A small robot car's gearbox needs its outer half, which lies against the chassis plate and guides the wheel's shaft. With x from the shaft and z inward from the plate, the plate has a 9.5 mm hole at x 0, a 4.4 mm locating hole at x 11.25 and M3 holes at x −8.1, y ±8.8; the other half meets it at z 6.8, outline x −10.7 to 31.4 by 22.9 wide, with 1.4 × 2 mm pegs at x 5.2, y ±9.7 and 2 × 10 mm screws at x 20.2, y ±8.4, whose 3.5 × 1.4 mm heads must clear the plate and which need 5 mm of thread beyond the seam. The shaft's 6.5 mm journal, tapering 0.5° outward, has its shoulder at z 3.5 inside a gear hollowed to 12.2 mm; a fixed 2 mm pin at x 11.25 ends at z −0.3 under a gear ending at z 1.3; the wheel loads the journal with 12 N, a stall puts 40 N of tooth force between the two axes, mostly sideways, and 200,000 are needed yearly.

Everything here hangs on two holes 11.25 mm apart: the shaft's bearing and the pin's socket. Moulding both in one ABS piece, from the same side of the tool, fixes that distance for all 200,000. The walls are 1.2 mm with 0.5° of draft.

A 1.2 mm wall is too short a bearing for an overhung wheel. An 8.8 mm boss therefore rises inside the hollow gear to z = 3.35, and a collar stands 0.5 mm out into the plate's hole. Together they give a bearing 3.55 mm long below its lead-in, with 0.15 mm of play and the journal's own taper.

The pin also needs more depth than the wall has. Its 2.06 mm socket runs on into a 4.2 mm pip, which fits the plate's locating hole. The screw heads lie 1.9 mm deep under raised ledges, 0.5 mm below the face.

CAD program (FreeCAD, mm):

```python
"""Output housing."""

import math
import FreeCAD as App
import Part
from FreeCAD import Vector

DRAFT = 0.5
SLOPE = math.tan(math.radians(DRAFT))
PIN_SLOPE = math.tan(math.radians(0.75))  # on the outside of the bearing's boss
LEAD_IN, SMALL_LEAD_IN = 0.3, 0.2
ROOT_R = 0.4
MODULE = 0.5
MOTOR_PINION_COUNT, FIRST_WHEEL_COUNT = 10, 35  # here the counts and module only set the distance between the axes
CENTRES = MODULE * (MOTOR_PINION_COUNT + FIRST_WHEEL_COUNT) / 2
MIDDLE_X = CENTRES
BOX_W, BOX_H = 22.9, 13.6
BOX_X0, BOX_X1 = -10.7, 31.4
SEAM = BOX_H / 2
WALL = 1.2
FAR_CORNER_R, NEAR_CORNER_R, EDGE_R, INNER_R = 2.6, 2.2, 0.8, 0.5
MOUNT_D, MOUNT_PITCH, MOUNT_BOSS_D = 3.2, 17.6, 5.2  # two M3 chassis bolts at the 17.6 pitch of TT gear motors
MOUNTS = [(BOX_X0 + FAR_CORNER_R, side * MOUNT_PITCH / 2) for side in (1, -1)]
PEG_D = 1.4
PEG_PLAY = 0.15
PEG_X = 5.2
PEG_Y = 9.7
SOCKET_BOSS_D = 3.4
PEGS = [(PEG_X, side * PEG_Y) for side in (1, -1)]
CASE_SCREW_X, CASE_SCREW_Y, SCREW_BOSS_D = 20.2, 8.4, 4.2
CASE_SCREWS = [(CASE_SCREW_X, side * CASE_SCREW_Y) for side in (1, -1)]
HEAD_RECESS_D, HEAD_RECESS_DEPTH, HEAD_BOSS_D = 4.1, 1.9, 5.9  # the screw heads lie sunk
COLLAR_D, COLLAR_H = 8.8, 0.5
PIP_D, PIP_H, PIP_DISH_D, PIP_DISH_DEPTH = 4.2, 1.6, 2.4, 0.15  # locates the gearbox in the chassis plate
CLEAR_D = 2.3
PIN_D, PIN_L = 2, 13.8  # DIN 5402 needle rollers
SOCKET_PLAY, PIN_ROOM = 0.06, 0.2  # round and under its other end, in the pip
MIDDLE_PIN_TOP = 13.5
END_PLAY = 0.15
FIRST_W = 1.2
SECOND_W = 1.2
THIRD_W = 2.1
FIRST_GAP, SECOND_GAP, THIRD_GAP = 0.6, 0.8, 0.5  # under each wheel; 0.25 or more is left when the gears float toward each other
FIRST_Z = 12
SECOND_Z = FIRST_Z - FIRST_W - FIRST_GAP
THIRD_Z = SECOND_Z - SECOND_W - SECOND_GAP
OUTPUT_Z = THIRD_Z - THIRD_W - THIRD_GAP
THRUST_H = 0.2
WEB_DEPTH = 0.4
WEB_T = 1.5
WEB_Z = OUTPUT_Z - WEB_DEPTH
JOURNAL_D = 6.5
JOURNAL_PLAY = 0.15
BEARING_TOP = WEB_Z - WEB_T - THRUST_H - END_PLAY


def bore(diameter, depth, lead=LEAD_IN, slope=0):
    """A cutter for a hole that runs down from z = 0, with a lead-in at its mouth; slope narrows it toward its floor."""
    if slope:
        cutter = Part.makeCone(diameter / 2 - depth * slope, diameter / 2, depth, Vector(0, 0, -depth))
    else:
        cutter = Part.makeCylinder(diameter / 2, depth, Vector(0, 0, -depth))
    mouth = Part.makeCone(diameter / 2 - lead * slope, diameter / 2 + lead, lead, Vector(0, 0, -lead))
    return cutter.fuse(mouth)


def outline_wire(arcs, inset, z):
    """A closed outline, moved inward by inset, through arcs (x, y, radius, start, end) and their mirror images in y.

    The arcs run counterclockwise round the outline; hollow ones have end < start.
    """
    mirrored = [(x, -y, r, -end, -start) for x, y, r, start, end in reversed(arcs)]
    curves = []
    for x, y, r, start, end in arcs + mirrored:
        r += -inset if end > start else inset
        angles = [math.radians(a) for a in (start, (start + end) / 2, end)]
        curves.append([Vector(x + r * math.cos(a), y + r * math.sin(a), z) for a in angles])
    edges = []
    for i, points in enumerate(curves):
        previous = curves[i - 1][-1]
        if (points[0] - previous).Length > 1e-6:
            edges.append(Part.LineSegment(previous, points[0]).toShape())
        edges.append(Part.Arc(*points).toShape())
    return Part.Wire(edges)


def drafted(arcs, height):
    """The outline sunk from the seam, its sides leaning in by the mould's draft."""
    return Part.makeLoft(
        [outline_wire(arcs, 0, SEAM), outline_wire(arcs, height * SLOPE, SEAM - height)], True, True
    )


def box_outline():
    return [
        (BOX_X1 - NEAR_CORNER_R, BOX_W / 2 - NEAR_CORNER_R, NEAR_CORNER_R, 0, 90),
        (BOX_X0 + FAR_CORNER_R, BOX_W / 2 - FAR_CORNER_R, FAR_CORNER_R, 90, 180),
    ]


def wall_boss(x, y, diameter):
    """The outline round a boss that is run out into its side wall."""
    r = diameter / 2
    corner_y = BOX_W / 2 - WALL - INNER_R
    return [
        (x + r + INNER_R, corner_y, INNER_R, 90, 180),
        (x, y, r, 0, -180),
        (x - r - INNER_R, corner_y, INNER_R, 0, 90),
    ]


def gear_room():
    """The inside of the housing, from the seam down to its floor."""
    corner_y = BOX_W / 2 - WALL - INNER_R
    corner_x = BOX_X0 + WALL + INNER_R
    # Corners between the mount's boss and the two walls
    mount_x, mount_y = MOUNTS[0]
    reach = MOUNT_BOSS_D / 2 + INNER_R
    side_dy = corner_y - mount_y
    side_dx = math.sqrt(reach**2 - side_dy**2)
    end_dx = corner_x - mount_x
    end_dy = -math.sqrt(reach**2 - end_dx**2)
    side_angle = math.degrees(math.atan2(side_dy, side_dx))
    end_angle = math.degrees(math.atan2(end_dy, end_dx))

    arcs = [(BOX_X1 - WALL - INNER_R, corner_y, INNER_R, 0, 90)]
    arcs += wall_boss(CASE_SCREW_X, CASE_SCREW_Y, SCREW_BOSS_D)
    arcs += wall_boss(PEG_X, PEG_Y, SOCKET_BOSS_D)
    arcs += [
        (mount_x + side_dx, corner_y, INNER_R, 90, side_angle + 180),
        (mount_x, mount_y, MOUNT_BOSS_D / 2, side_angle, end_angle),
        (corner_x, mount_y + end_dy, INNER_R, end_angle + 180, 180),
    ]
    room = drafted(arcs, SEAM - WALL)
    return room.makeFillet(ROOT_R, [e for e in room.Edges if e.BoundBox.ZMax < WALL + 0.01])


housing = drafted(box_outline(), SEAM)
housing = housing.makeFillet(EDGE_R, [e for e in housing.Edges if e.BoundBox.ZMax < 0.01])

# Gear room, with a ledge over each screw head
housing = housing.cut(gear_room())
ledges = []
for side in (1, -1):
    r = HEAD_BOSS_D / 2
    x, y = CASE_SCREW_X, side * CASE_SCREW_Y
    wall_y = side * (BOX_W - WALL) / 2
    left, right = Vector(x - r, y, WALL), Vector(x + r, y, WALL)
    left_end, right_end = Vector(x - r, wall_y, WALL), Vector(x + r, wall_y, WALL)
    ledge = Part.Wire([
        Part.LineSegment(left_end, left).toShape(),
        Part.Arc(left, Vector(x, y - side * r, WALL), right).toShape(),
        Part.LineSegment(right, right_end).toShape(),
        Part.LineSegment(right_end, left_end).toShape(),
    ])
    ledges.append(Part.Face(ledge).extrude(Vector(0, 0, HEAD_RECESS_DEPTH)))
housing = housing.multiFuse(ledges).removeSplitter()

# Bearing of the output shaft: a collar outside, and a boss that rises into the output wheel
collar = Part.makeCylinder(COLLAR_D / 2, COLLAR_H, Vector(0, 0, -COLLAR_H))
collar = collar.makeFillet(LEAD_IN, [e for e in collar.Edges if e.BoundBox.ZMax < -COLLAR_H + 0.01])
boss_h = BEARING_TOP - WALL
boss = Part.makeCone(COLLAR_D / 2, COLLAR_D / 2 - boss_h * PIN_SLOPE, boss_h, Vector(0, 0, WALL))
housing = housing.multiFuse([collar, boss]).removeSplitter()
boss_rings = [
    e for e in housing.Edges
    if isinstance(e.Curve, Part.Circle)
    and abs(e.Curve.Radius - COLLAR_D / 2) < 0.01
    and abs(e.CenterOfMass.z - WALL) < 0.01
]
housing = housing.makeFillet(ROOT_R, boss_rings)
journal = bore(JOURNAL_D + JOURNAL_PLAY, BEARING_TOP + COLLAR_H, slope=SLOPE)
housing = housing.cut(journal.translated(Vector(0, 0, BEARING_TOP)))

# Pip with a dished end, which holds the socket of the middle pin
pip_end = Vector(MIDDLE_X, 0, -PIP_H)
pip = Part.makeCylinder(PIP_D / 2, PIP_H, pip_end)
pip = pip.makeFillet(LEAD_IN, [e for e in pip.Edges if e.BoundBox.ZMax < -PIP_H + 0.01])
housing = housing.fuse(pip).removeSplitter()
housing = housing.cut(Part.makeCone(PIP_DISH_D / 2, PIP_DISH_D / 4, PIP_DISH_DEPTH, pip_end))
socket = bore(PIN_D + SOCKET_PLAY, WALL - (MIDDLE_PIN_TOP - PIN_L) + PIN_ROOM)
housing = housing.cut(socket.translated(Vector(MIDDLE_X, 0, WALL)))

for x, y in PEGS:
    peg_hole = bore(PEG_D + PEG_PLAY, SEAM - WALL, lead=SMALL_LEAD_IN, slope=SLOPE)
    housing = housing.cut(peg_hole.translated(Vector(x, y, SEAM)))
for x, y in MOUNTS:
    housing = housing.cut(Part.makeCone(MOUNT_D / 2, MOUNT_D / 2 + SEAM * SLOPE, SEAM, Vector(x, y, 0)))
for x, y in CASE_SCREWS:
    housing = housing.cut(Part.makeCone(CLEAR_D / 2, CLEAR_D / 2 + SEAM * SLOPE, SEAM, Vector(x, y, 0)))
    housing = housing.cut(Part.makeCylinder(HEAD_RECESS_D / 2, HEAD_RECESS_DEPTH, Vector(x, y, 0)))

result = housing
Part.show(result)
```
